- Front plate of a small satellite's body. It carries the telescope and both solar wings.
- Datum: the centre of its front face; x right, y up.
- Wings: four hinge feet on side faces at x = ±231 mm, y = ±176 mm. Each has two M5 screws 32 mm apart, 12 mm behind the front. Latching brings 21 N m to a foot, about y.
- Telescope, seated 16 mm behind the front: a mirror hub with a 55.94 mm pilot and four M4 screws on an 84 mm circle; six feet, 139 to 152 mm from the axis, that space the second mirror. Both mirrors must stay aligned.
- Body: 16 mm square bars at (±212, ±252) start 24 mm behind the front. Walls are screwed on at x = ±220 and y = ±260.
- A solar panel stands in front on eight posts, at x = 0 or ±158 and y = 0 or ±141.
- Also screwed to the plate, at the places in the program: the camera, in front of the telescope's bore on four M4 screws at (±75, ±25); two star trackers; a sun sensor's bracket; a magnetic torquer behind the web; two antennas, a whip antenna's mount, a magnetometer, a gyro and a safety plug, all six screwed on from inside; and four sockets for the wings' cables, on the back of the rim at x = ±212, y = ±110.
- -40 to 70 °C; 30 a year.

Both mirrors refer to this plate, so I make it in one piece and cut the hub's pilot and the feet's dowel holes in one set-up. It's milled from 30 mm 6061 plate, faced on both sides to 24 mm; at 30 a year no casting tool would pay.

The back is pocketed to a 6 mm web. What stays follows the loads. A rim 16 mm wide and 24 deep meets the corner bars and takes the wall screws. A ring from 138 to 154 mm radius lies under the six feet, and a boss of 55 mm radius under the hub. Two crossing ribs, 8 mm wide, run at 42° under the panel's corner posts to the hinge lugs.

The lugs stand out 11 mm at each side and are 52 mm high. Prying over 12 mm, 21 N m pulls 1.75 kN on two screws, so the M5 threads are 13 mm deep. Seven windows through the web save weight.

The part in build123d (millimetres):

```python
"""Bulkhead. The pale face of the bus and the telescope's backplate; its four lugs carry the wings."""

import math
from build123d import *

PITCH = {2: 0.4, 3: 0.5, 4: 0.7, 5: 0.8, 6: 1, 8: 1.25, 10: 1.5, 18: 1, 56: 1}
CLEAR = {2: 2.2, 3: 3.4, 4: 4.5, 5: 5.5, 6: 6.5}
SKIN, CORE = 0.5, 10
PANEL_T = CORE + 2 * SKIN
HINGE_Z = 176
FIXED_SCREWS = [(i * 158, k * 141) for i in (-1, 0, 1) for k in (-1, 0, 1) if i or k]
ROOT_X, ROOT_Y = 254, 6
ROOT_HALF = 26
FOOT_T, FOOT_PITCH = 8, 32
BUS_W, BUS_H, BUS_Y = 440, 520, 25  # the frame, without its walls
SIDE_X = BUS_W / 2 + PANEL_T
RIM = 16
BULKHEAD_T = 24
WEB_T = 6
RIB_T = 16
RIB_W = 8
POCKET_R, WINDOW_R = 8.5, 4.5
CORNERS = [(i * (BUS_W - RIM) / 2, k * (BUS_H - RIM) / 2) for i in (-1, 1) for k in (-1, 1)]
CORNER_GRIP = 10.5
END_STATIONS = (-100, 100)
SIDE_END_STATIONS = (-105, -35, 35, 105)
GRID = 72
WINDOWS = [
    [(-147, -240), (-50, -240), (-50, -160), (-147, -160)],
    [(-25, -162), (-25, -182), (3, -206), (58, -162)],
    [(131, -223), (145, -209), (172, -240), (131, -240)],
    [(173, -76), (173, -112), (200, -160), (200, -76)],
    [(50, 158), (138, 158), (82, 198), (50, 175)],
    [(-132, 162), (-25, 162), (-25, 240), (-132, 240)],
    [(167, -19), (200, -19), (200, 17), (167, 17)],
]
DIMPLES = [(131, 26 + 47 * k) for k in range(3)] + [(198, 54 + 47 * k) for k in (-6, 0, 1, 2)]
DIMPLE_W, DIMPLE_H, DIMPLE_DEPTH = 22, 40, 2
SLANTED_DIMPLE, SLANTED_SIZE, SLANTED_ANGLE = (174, 147), (20, 12), 30
BREAK_Z = 110
BREAK_SCREW = 23.5
TRACKERS = [((176, 196), 30), ((110, -194), -38)]  # place, and the way it leans
WEDGE_SCREWS = [(x, k * 20) for x in (-32, 27) for k in (-1, 1)]
SUN_AT = (-182, -233)
SUN_FEET = [(-11, 8), (11, 8)]
BACK_FIXED = {  # screwed on from inside: place, and the screws about it
    "Navigation antenna": ((-178, 229), [(-16, 0), (16, 0)]),
    "Telemetry antenna": ((30, 232), [(-14, 0), (14, 0)]),
    "Magnetometer": ((5, 179), [(0, -13), (0, 13)]),
    "Gyro": ((152, -103), [(0, -16), (0, 16)]),
    "Safety plug": ((184, -190), [(0, -13), (0, 13)]),
    "Whip mount": ((185, -48), [(-11, 17), (11, -17)]),
}
CABLE_HOLES = {7: ("Navigation antenna", "Telemetry antenna", "Magnetometer", "Gyro"), 12: ("Safety plug",)}  # between their two screws
FLEXURES = 6
FLEXURE_BASE = 5
FLEXURE_DOWEL = (144.5, 0)
DOWEL_D = 3
DOWEL_L = 10
FLEXURE_SCREWS = [(FLEXURE_DOWEL[0], k * 11) for k in (-1, 1)]
FLEXURE_RING = (138, 154)
HUB_BOSS_R = 55
HUB_PILOT = 56
HUB_PCD = 84
HUB_GRIP = 6
CASES = {
    "Battery": ((270, 110, 72), [(i * 2 * GRID, k * 40) for i in (-1, 1) for k in (-1, 1)]),
    "Power control unit": ((120, 130, 44), [(i * 44, k * GRID) for i in (-1, 1) for k in (-1, 1)]),
    "Computer": ((62, 130, 44), [(i * 20, k * GRID) for i in (-1, 1) for k in (-1, 1)]),
    "Transceiver": ((96, 90, 30), [(i * 55, k * 35) for i in (-1, 1) for k in (-1, 1)]),
    "Transmitter": ((96, 86, 52), [(i * 55, k * GRID / 2) for i in (-1, 1) for k in (-1, 1)]),
    "Camera": ((136, 96, 32), [(i * 75, k * 25) for i in (-1, 1) for k in (-1, 1)]),
}
TORQUER_SCREWS = [(i * GRID, k * 13) for i in (-1, 1) for k in (-1, 1)]
TORQUER_Z_AT = (-182, 0)
HIGH = (Align.CENTER, Align.CENTER, Align.MAX)
X, Y, Z = Vector(1, 0, 0), Vector(0, 1, 0), Vector(0, 0, 1)


def drill(spots, out, d, depth):
    """Holes from points on a face that looks toward out."""
    with Locations(*[Plane(Vector(spot), z_dir=out).location for spot in spots]):
        Cylinder(d / 2, depth, align=HIGH, mode=Mode.SUBTRACT)


def tap(spots, out, d, depth):
    """Blind threads, drilled three pitches deeper."""
    drill(spots, out, d, depth)
    drill(spots, out, d - PITCH[d], depth + 3 * PITCH[d])


def level(spots, z):
    return [(x, y, z) for x, y in spots]


def around(spots, centre, angle=0):
    """A pattern turned by an angle and set on a centre."""
    return [tuple(Vector(spot).rotate(Axis.Z, angle) + Vector(centre))[:2] for spot in spots]


def circle_of(count, d, start=0):
    return [around([(d / 2, 0)], (0, 0), start + 360 * k / count)[0] for k in range(count)]


ROOT_SIDE, ROOT_FACE = SIDE_X - ROOT_X, BUS_Y - ROOT_Y
FOOT_SCREWS = [(ROOT_SIDE + FOOT_T, ROOT_FACE + BULKHEAD_T / 2, k * FOOT_PITCH / 2) for k in (-1, 1)]
RIB_ANGLE = math.degrees(math.atan2(*FIXED_SCREWS[-1][::-1]))  # the ribs run under the fixed panel's corners to the hinge lugs
BULKHEAD_TAPS = (FIXED_SCREWS + CASES["Camera"][1] + [spot for at, lean in TRACKERS for spot in around(WEDGE_SCREWS, at, lean)] + around(TORQUER_SCREWS, TORQUER_Z_AT, 90))
HUB_SCREWS = circle_of(4, HUB_PCD)
FLEXURE_ANGLES = [360 * k / FLEXURES for k in range(FLEXURES)]
FLEXURE_TAPS, FLEXURE_DOWELS = ([spot for angle in FLEXURE_ANGLES for spot in around(spots, (0, 0), angle)] for spots in (FLEXURE_SCREWS, [FLEXURE_DOWEL]))
BREAK_TAPS = [(i * (BUS_W - RIM) / 2, k * BREAK_Z + j * BREAK_SCREW) for i in (-1, 1) for k in (-1, 1) for j in (-1, 1)]


def frame_pockets(outside, inside=0, boss=0):
    """The room within a frame's rim, less its ribs and a ring; inside the ring it reaches to a boss."""
    with BuildSketch() as pockets:
        Rectangle(BUS_W - 2 * RIM, BUS_H - 2 * RIM)
        Circle(outside, mode=Mode.SUBTRACT)
        if inside:
            Circle(inside)
            Circle(boss, mode=Mode.SUBTRACT)
        for angle in (RIB_ANGLE, -RIB_ANGLE):
            Rectangle(2 * BUS_H, RIB_W, rotation=angle, mode=Mode.SUBTRACT)
        fillet([v for v in pockets.vertices() if abs(v.Y) > 1], POCKET_R)
    return pockets.sketch


def wall_screw_holes(z):
    for k in (-1, 1):
        tap([(k * BUS_W / 2, s, z) for s in SIDE_END_STATIONS], X * k, 4, 10)
        tap([(s, k * BUS_H / 2, z) for s in END_STATIONS], Y * k, 4, 10)


with BuildPart() as bulkhead:
    with BuildSketch() as outline:
        Rectangle(BUS_W, BUS_H)
        with GridLocations(0, 2 * HINGE_Z, 1, 2):
            Rectangle(2 * SIDE_X, 2 * ROOT_HALF)
        fillet([v for v in outline.vertices() if abs(v.X) < SIDE_X - 1 and abs(v.Y) < BUS_H / 2 - 1], WINDOW_R)
    extrude(amount=-BULKHEAD_T)
    with BuildSketch(Plane.XY.offset(-BULKHEAD_T)):
        RectangleRounded(BUS_W - 2 * RIM, BUS_H - 2 * RIM, POCKET_R)
    extrude(amount=BULKHEAD_T - RIB_T, mode=Mode.SUBTRACT)
    extrude(Pos(0, 0, -RIB_T) * frame_pockets(FLEXURE_RING[1], FLEXURE_RING[0], HUB_BOSS_R), RIB_T - WEB_T, mode=Mode.SUBTRACT)
    with BuildSketch() as windows:
        for corners in WINDOWS:
            Polygon(*corners, align=None)
        fillet(windows.vertices(), WINDOW_R)
    extrude(amount=-WEB_T, mode=Mode.SUBTRACT)
    with BuildSketch():
        with Locations(*DIMPLES):
            RectangleRounded(DIMPLE_W, DIMPLE_H, WINDOW_R)
        with Locations(SLANTED_DIMPLE):
            RectangleRounded(*SLANTED_SIZE, WINDOW_R, rotation=SLANTED_ANGLE)
    extrude(amount=-DIMPLE_DEPTH, mode=Mode.SUBTRACT)
    drill([(0, 0, 0)], Z, HUB_PILOT, RIB_T)
    drill(level(HUB_SCREWS, 0), Z, CLEAR[4], RIB_T)
    drill(level(HUB_SCREWS, 0), Z, 8, RIB_T - HUB_GRIP)
    tap(level(BULKHEAD_TAPS, 0), Z, 4, 8)
    drill([(x, y, 0) for at, screws in [*BACK_FIXED.values(), (SUN_AT, SUN_FEET)] for x, y in around(screws, at)], Z, CLEAR[4], WEB_T)
    for d, names in CABLE_HOLES.items():
        drill([(*BACK_FIXED[name][0], 0) for name in names], Z, d, WEB_T)
    tap(level(FLEXURE_TAPS, -RIB_T), -Z, 4, 9)
    drill(level(FLEXURE_DOWELS, -RIB_T), -Z, DOWEL_D, DOWEL_L - FLEXURE_BASE + 2)
    tap(level(BREAK_TAPS, -BULKHEAD_T), -Z, 4, 9)
    drill(level(CORNERS, 0), Z, CLEAR[5], BULKHEAD_T)
    drill(level(CORNERS, 0), Z, 9.5, BULKHEAD_T - CORNER_GRIP)
    wall_screw_holes(-BULKHEAD_T / 2)
    for k in (-1, 1):
        tap([(k * SIDE_X, i * HINGE_Z + z, -BULKHEAD_T / 2) for i in (-1, 1) for _, _, z in FOOT_SCREWS], X * k, 5, 13)

result = bulkhead.part
```
